Each rear paw of a walking toy kitten is hollow and needs a bottom. One design should fit left and right, 400,000 a year in all. Heights are in mm below the hip axis, lengths ahead of or behind it.

The table is at 20.8. The paw's hollow is 6.8 wide at 17.9, narrowing to 5.7 at 15.0, and runs from 11.05 ahead to 2.5 behind. Its lower edge is stepped: 17.2 at 5.9 ahead, rising toward the toe, and 18.9 at 0.6 behind. The sole is cemented in.

It also locates a rubber grip pad, which has to touch the table. The pad's tread is 2.6 × 5.4, centred 2.1 ahead, with a flange 3.5 × 6.6 and 0.8 thick above it. A post in the leg, 2.0 × 2.8 and centred 3.7 ahead, comes down to 18.1 and is meant to take the pad's upward load, up to 25 N. The leg rocks about 6° each way as it walks, and the sole itself mustn't carry the weight.

The leg's post is meant to carry the weight, so that the sole only has to close the paw and keep the pad from falling out or sliding. A post that spans only 2.3 to 5.1 ahead can't do that, as the pad bears on the table under the hip, between about 2 ahead and the tread's end at 0.6 behind. The pad would tip on the post's rear edge and press the front of its flange on the sole's floor, at 25 N with about 25 × 2.3 / 2.8 = 21 N.

So the leg's designer is asked to carry the post back at 18.1 to 1.0 behind, 1.7 wide, from 0.5 inward of the paw's middle to 1.2 outward. The load then always lies under the post, and the sole's coring clears it by at least 0.3. The mould's core for the guide screw's channel draws out there, so the channel has to become shallower: its floor moves to 0.55 inward of the paw's middle at the mouth and 0.7 at the top, which still clears the screw's head by 0.25. The leg's outer wall grows there from 2.4 to as much as 3.8, so a sink can show on it. A separate foot, 2.0 wide and 3.5 high, on the post's rear face would spare the channel, but its cement would have to hold 25 × 2.3 × 6 / (2.0 × 3.5²) = 14 MPa in bending, which is too much to rely on.
 The sole's underside lies at 20.0, which leaves 0.8 mm for the pad to stand proud.

The pad drops in from above through a 2.7 × 5.5 mm window. Its flange rests on a 1.1 mm floor, and at 18.1 the leg's post meets it, so it is trapped without glue.

A plug fills the paw's hollow with 0.03 mm of clearance, which aligns the sole while the cement sets. Outside it, a ledge follows the leg's stepped edge. The plug is cored out to walls of 1.0 mm at its top and 1.6 at its foot. Below the ledge round the toe they reach 2.2, and 2.5 across its corners, over a floor of 1.1, so sinks can show there; the gate belongs at the toe, to keep the thick part packed while it cools.

Everything is symmetrical about the paw's middle, so the same piece fits both sides from one tool. The edge is rounded most at the toe, which comes down level with the table when the leg has rocked fully back. ABS, injection moulded, as it is cemented into the paw.

The model, in CadQuery:

```python
"""Rear sole. One piece for both paws, about the middle of the paw's width. The hip's axis is at y = z = 0; z points up, and the toe toward -y."""

import math
import cadquery as cq

RIB = 1.0
HEM_R = 1.2
SOLE_PLAY = 0.03
SOLE_LEDGE = 0.55
REAR_SOLE_ROUND = (2.4, 0.55)
SOLE_EDGE = [(0, 1), (0.02, 0.2), (0.3, 0.03), (1.05, -0.04)]  # handles of the sole's edge: share of its height, and of its rounding
REAR_HEM = [(-15.6, -15.6), (-5.9, -17.2), (-4.5, -18.6), (0.6, -18.9), (2.1, -18.1), (7, -18.4)]
REAR_ROOM = [(-21, 15.5, 22.4, -11.1, 2.55, 1.9), (-17.9, 15.55, 22.35, -11.05, 2.5, 1.9), (-15, 16.1, 21.8, -10.4, 2.45, 1.9), (-12.9, 16.15, 21.1, -8.1, 2.4, 1.8), (-11.4, 16.2, 20.7, -5.9, 2.35, 1.6)]
REAR_SOLE_Z = -20
REAR_SOLE_FLOOR = 1.1
PAD_SIZE = (2.6, 5.4)
PAW_X = (REAR_ROOM[1][1] + REAR_ROOM[1][2]) / 2
PAD_Y = -2.1


def rounded(width, height, corner, center):
    """A level rectangle with round corners about a point."""
    return cq.Sketch().rect(width, height).vertices().fillet(corner).moved(cq.Location(cq.Vector(*center)))


def bezier(handles, steps=12):
    """Rows at even steps of the smooth curve that these rows pull."""
    n = len(handles) - 1
    weights = [[math.comb(n, k) * (i / steps) ** k * (1 - i / steps) ** (n - k) for k in range(n + 1)] for i in range(steps + 1)]
    return [[sum(w * v for w, v in zip(row, column)) for column in zip(*handles)] for row in weights]


def tub(rows, grow=0):
    """A drafted solid through rounded rectangles: z, x0, x1, y0, y1, corner."""
    sections = [
        rounded(x1 - x0 + 2 * grow, y1 - y0 + 2 * grow, corner + grow, ((x0 + x1) / 2, (y0 + y1) / 2, z))
        for z, x0, x1, y0, y1, corner in rows
    ]
    return cq.Workplane("XY").placeSketch(*sections).loft(ruled=True)


def under_hem(hem, rise=0):
    side = [(-30, hem[0][1]), *hem, (30, hem[-1][1]), (30, hem[-1][1] - 30), (-30, hem[-1][1] - 30)]
    return (
        cq.Workplane("YZ", origin=(-20, 0, 0))
        .polyline([(y, z + rise) for y, z in side])
        .close()
        .extrude(60)
        .edges("|X")
        .filter(lambda e: hem[0][0] + 1 < e.Center().y < hem[-1][0] - 1)
        .fillet(HEM_R)
    )


def sole_form(room, hem, bottom, toe, side):
    """A rounded sole with a ledge for the leg's hem, and a plug that fills the paw's room up to its third row."""
    (_, x0, x1, y0, y1, corner), top = room[1], room[2][0]
    sections = []
    for rise, back in bezier(SOLE_EDGE, 8):
        inset = side * back - SOLE_LEDGE
        front, heel = y0 + toe * back - SOLE_LEDGE, y1 - inset
        center = ((x0 + x1) / 2, (front + heel) / 2, bottom + (top - bottom) * rise)
        sections.append(rounded(x1 - x0 - 2 * inset, heel - front, corner + 0.2 - 0.8 * back, center))
    form = cq.Workplane("XY").placeSketch(*sections).loft()
    return form.intersect(under_hem(hem, -SOLE_PLAY).union(tub(room[:3], -SOLE_PLAY)))


def rear_coring():
    top, x0, x1, y0, y1, _ = REAR_ROOM[2]
    return (
        cq.Workplane("XY")
        .placeSketch(rounded(x1 - x0 - 2 * RIB, y1 - y0 - 2 * RIB, 0.8, (0, (y0 + y1) / 2, top)))
        .extrude(REAR_SOLE_Z + REAR_SOLE_FLOOR - top, taper=1)
    )


room = [(z, x0 - PAW_X, x1 - PAW_X, *rest) for z, x0, x1, *rest in REAR_ROOM]
pad = (
    cq.Workplane("XY")
    .placeSketch(rounded(PAD_SIZE[0] + 0.1, PAD_SIZE[1] + 0.1, 0.85, (0, PAD_Y, REAR_SOLE_Z)))
    .extrude(REAR_SOLE_FLOOR + 0.5)
)

result = sole_form(room, REAR_HEM, REAR_SOLE_Z, *REAR_SOLE_ROUND).cut(rear_coring()).cut(pad)
```
